Seven vertical pistons stand in a ring round the central column of a small metering pump. If a piston seal weeps, the liquid must be caught before it reaches the drive below.

Requirements, with z = 0 at the column's shoulder and the column's axis as centre:

- Sits on the shoulder (62 mm diameter) round a seat of 58.05 mm diameter, 6 mm high. Above that the column is 57.5 mm.
- A 3 mm pin in the column sticks out radially to radius 32, its axis at z 2. It fixes the angle.
- Pistons: 8 mm diameter, on a 94 mm circle, evenly spaced, one 90° clockwise from the pin, seen from above.
- Each piston passes through a plastic sleeve, 12 mm outside and 20 mm long, which this part holds upright from z 0.
- A rubber ring on each piston, 14 mm outside, sheds what runs down it. Its underside moves between z 22 and z 32.
- Holds at least 80 ml without leaking.
- Outside diameter 150 mm at most.
- Water and dilute acid, wiped out by hand.
- 200 a year.

Everything about this tray is round, so it is turned from a sawn disc of 6061-T6 and anodised; the mill adds the holes and the slot in one set-up, which ties the sleeves' positions to the pin.

The bore is 58 mm, a light press on the 58.05 mm seat, which both holds the tray and closes the joint. The floor is 6 mm thick to use the seat's full height and to grip the sleeves, which are pressed into seven 12 mm holes. They stand 14 mm above the floor, higher than the 12 mm deep basin, so liquid reaches the rim before it runs down a piston. A weep from above drips off the piston's rubber ring, whose edge lies 1 mm outside the sleeve, into the basin.

Outside diameter is 136 mm with a 3 mm rim. The basin holds π/4 × (130² − 58²) mm² less seven sleeves, × 12 mm = 118 ml.

The slot for the pin is cut only 3.7 mm into the underside. It leaves 2.3 mm of floor above, so it opens no leak. Acid must be wiped up soon, since it attacks the anodising.

The model, in CadQuery:

```python
"""Drip tray."""

import cadquery as cq

CHANNELS = 7
RING_R = 47
RING_D = 136
COLUMN_TOP_D = 58
DRIP_H, DRIP_FLOOR, DRIP_WALL = 18, 6, 3
DRIP_COLLAR = (10, 12, 20)
KEY_PIN = (3, 8)
KEY_SLOT = 3.7
EDGE = 0.5

bore_r = COLUMN_TOP_D / 2
outer_r = RING_D / 2
inner_r = outer_r - DRIP_WALL

# Half the section, with its chamfers
tray = (
    cq.Workplane("XZ")
    .polyline([
        (bore_r + EDGE, 0),
        (outer_r - EDGE, 0),
        (outer_r, EDGE),
        (outer_r, DRIP_H - EDGE),
        (outer_r - EDGE, DRIP_H),
        (inner_r + EDGE, DRIP_H),
        (inner_r, DRIP_H - EDGE),
        (inner_r, DRIP_FLOOR),
        (bore_r, DRIP_FLOOR),
        (bore_r, EDGE),
    ])
    .close()
    .revolve(360, (0, 0, 0), (0, 1, 0))
)

collar_holes = (
    cq.Workplane("XY")
    .polarArray(RING_R, -90, 360, CHANNELS)
    .circle(DRIP_COLLAR[1] / 2)
    .extrude(DRIP_FLOOR)
)

# A slot for a radial pin, in the underside of a pressed-on ring.
key_slot = (
    cq.Workplane("XY")
    .center(bore_r, 0)
    .slot2D(10, KEY_PIN[0])
    .extrude(KEY_SLOT)
)

result = tray.cut(collar_holes).cut(key_slot)
```
